The encoder cable leaves a servo motor through the top of its rear cover. We need the cap over that outlet, 3,000 a year.

Take the centre of the 12 mm wire hole in the cover as datum, x to the right and y forward. The cap sits in a milled flat, 24.2 mm wide and centred on x = 0, that runs 19 mm forward; the cover ends 12 mm behind the hole. M2.5 threads, which run through into the cover, are at (-9, 15.5) and (9, -8.5). A 1 mm rubber gasket lies between and should be squeezed by 20%, no more.

The 6 mm cable leaves level, forward and 35° to the right, through a bought grommet for an 8 mm hole. A hexagonal ferrule, 8 mm across flats and 2.5 mm long, is crimped on its sheath. Pull, push or twist on the cable must not reach the fifteen wires inside. Dust and oil splash occur.

Sealing and strain relief both call for detailed inner shapes, which moulding gives in one piece. PBT-GF30 resists oil and keeps its size.

The cap is 24 by 30 mm and 12 mm high, with 1.8 mm walls. One corner is cut by a wall at 35°, so the cable passes it squarely and the grommet seals all round its 8 mm hole. That hole needs a slide in the tool.

Ribs hang from the ceiling and form a saddle for the ferrule. Cheeks on two of its flats stop twist, and lips at both ends stop pull and push. The saddle is open below, so the ferrule drops in before the cap is fitted.

The two screw corners are lowered to 3.5 mm, within reach of short screws. Under each is a pad 0.8 mm high, which meets the cover and stops the 1 mm gasket at 20% squeeze. The screws stand outside the gasket, so they are set with thread locker, which keeps oil out of their threads. Outer walls have 1° of draft, the ribs 0.5°.

The part in build123d (millimetres):

```python
"""Encoder cap. The origin is the middle of its underside, 3.5 mm forward of the wire hole's centre and 0.8 mm above the milled flat; z points up."""

from math import radians, tan
from build123d import *

ROOT_R = 0.6
PLASTIC_DRAFT = 1
CLEARANCE = {2: 2.4, 2.5: 2.9, 3: 3.4, 4: 4.5, 5: 5.5}
ENCODER_CAP = (24, 30, -5)
CAP_H, CAP_WALL, CAP_SLANT, CAP_EAR, CAP_EAR_T, CAP_SCREW_INSET = 12, 1.8, 35, 6.2, 3.5, 3
CABLE_D = 6
CABLE_H = 5.5
GROMMET_D = 8
CAP_EDGE_R = 0.4
FERRULE_AF, FERRULE_L, FERRULE_IN, FERRULE_PLAY = 8, 2.5, 6.4, 0.1
SADDLE_W, SADDLE_L, SADDLE_Z, SADDLE_RIB, RIB_DRAFT = 11, 5.2, 2.5, 1.4, 0.5
GASKET_GAP = 0.8
CAP_PAD_D = 4.8
BELOW = (Align.CENTER, Align.CENTER, Align.MAX)
TO_Y = Rot(-90, 0, 0)


def cap_screws(cap):
    x, y = cap[0] / 2 - CAP_SCREW_INSET, cap[1] / 2 - CAP_SCREW_INSET
    return [(-x, y), (x, -y)]


def cap_mouth(cap):
    """The middle of a cap's slanted wall, with z along the cable that leaves it."""
    width, length, start = cap
    run = (width / 2 - start) / 2
    return Pos(start + run, length / 2 - run * tan(radians(CAP_SLANT)), CABLE_H) * Rot(0, 0, -CAP_SLANT) * TO_Y


def tapered(outline, height, angle, end_r=0):
    """An outline drawn out along z, narrowing by its draft, its far end rounded."""
    with BuildPart() as prism:
        extrude(outline, height, dir=(0, 0, 1))
        draft(prism.faces().sort_by(Axis.Z)[1:-1], Plane(outline.center(), z_dir=(0, 0, height)), angle)
        if end_r:
            fillet(rims(prism, outline.center().Z + height), end_r)
    return prism.part


def rims(part, z):
    """The outlines of the level faces at that height."""
    return [e for face in part.faces().filter_by(Plane.XY) if abs(face.center().Z - z) < 0.01 for e in face.outer_wire().edges()]


def cap_outline(cap, inset=0):
    width, length, start = cap
    x, y, slope = width / 2 - inset, length / 2 - inset, tan(radians(CAP_SLANT))
    start -= inset * tan(radians(CAP_SLANT / 2))
    with BuildSketch() as outline:
        Polygon((-x, -y), (x, -y), (x, y - (x - start) * slope), (start, y), (-x, y), align=None)
        if inset:
            add(cap_ears(cap, inset), mode=Mode.SUBTRACT)
        offset(amount=-1)  # in and out again rounds the corners
        offset(amount=1)
    return outline.sketch


def cap_ears(cap, wall=0, z=0):
    with BuildSketch(Plane.XY.offset(z)) as ears:
        with Locations((-cap[0] / 2, cap[1] / 2), (cap[0] / 2, -cap[1] / 2)):
            RectangleRounded(2 * (CAP_EAR + wall), 2 * (CAP_EAR + wall), 2.8 + wall)
    return ears.sketch


def cap_saddle(cap):
    """Under the ceiling: a cheek on each of two flats of the ferrule, with a lip at both its ends and a rib to the wall."""
    middle = (cap_mouth(cap) * Pos(0, 0, -FERRULE_IN)).position
    with BuildSketch(Plane.XY.offset(CAP_H - CAP_WALL)) as saddle:
        with Locations(Pos(middle.X, middle.Y) * Rot(0, 0, -CAP_SLANT)):
            Rectangle(SADDLE_W, SADDLE_L)
            Rectangle(2 * cap[0], SADDLE_RIB)
            Rectangle(FERRULE_AF + FERRULE_PLAY, FERRULE_L + FERRULE_PLAY, mode=Mode.SUBTRACT)
            Rectangle(CABLE_D + FERRULE_PLAY, SADDLE_L, mode=Mode.SUBTRACT)
        add(cap_outline(cap, CAP_WALL / 2), mode=Mode.INTERSECT)
    return saddle.sketch


cap = ENCODER_CAP

with BuildPart() as shell:
    extrude(cap_outline(cap), CAP_H, taper=PLASTIC_DRAFT)
    add([tapered(ear, CAP_EAR_T - CAP_H, PLASTIC_DRAFT, 0.5) for ear in cap_ears(cap, z=CAP_H).faces()], mode=Mode.SUBTRACT)
    extrude(cap_outline(cap, CAP_WALL), CAP_H - CAP_WALL, taper=PLASTIC_DRAFT, mode=Mode.SUBTRACT)
    fillet(rims(shell, CAP_H - CAP_WALL), ROOT_R)
    fillet(rims(shell, CAP_H), CAP_EDGE_R)
    add([tapered(rib, SADDLE_Z - (CAP_H - CAP_WALL), RIB_DRAFT) for rib in cap_saddle(cap).faces()])
    with Locations(*cap_screws(cap)):
        Cylinder(CAP_PAD_D / 2, GASKET_GAP, align=BELOW)
        Hole(CLEARANCE[2.5] / 2)
    with Locations(cap_mouth(cap)):
        Hole(GROMMET_D / 2, CAP_WALL + 0.5)

result = shell.part
```
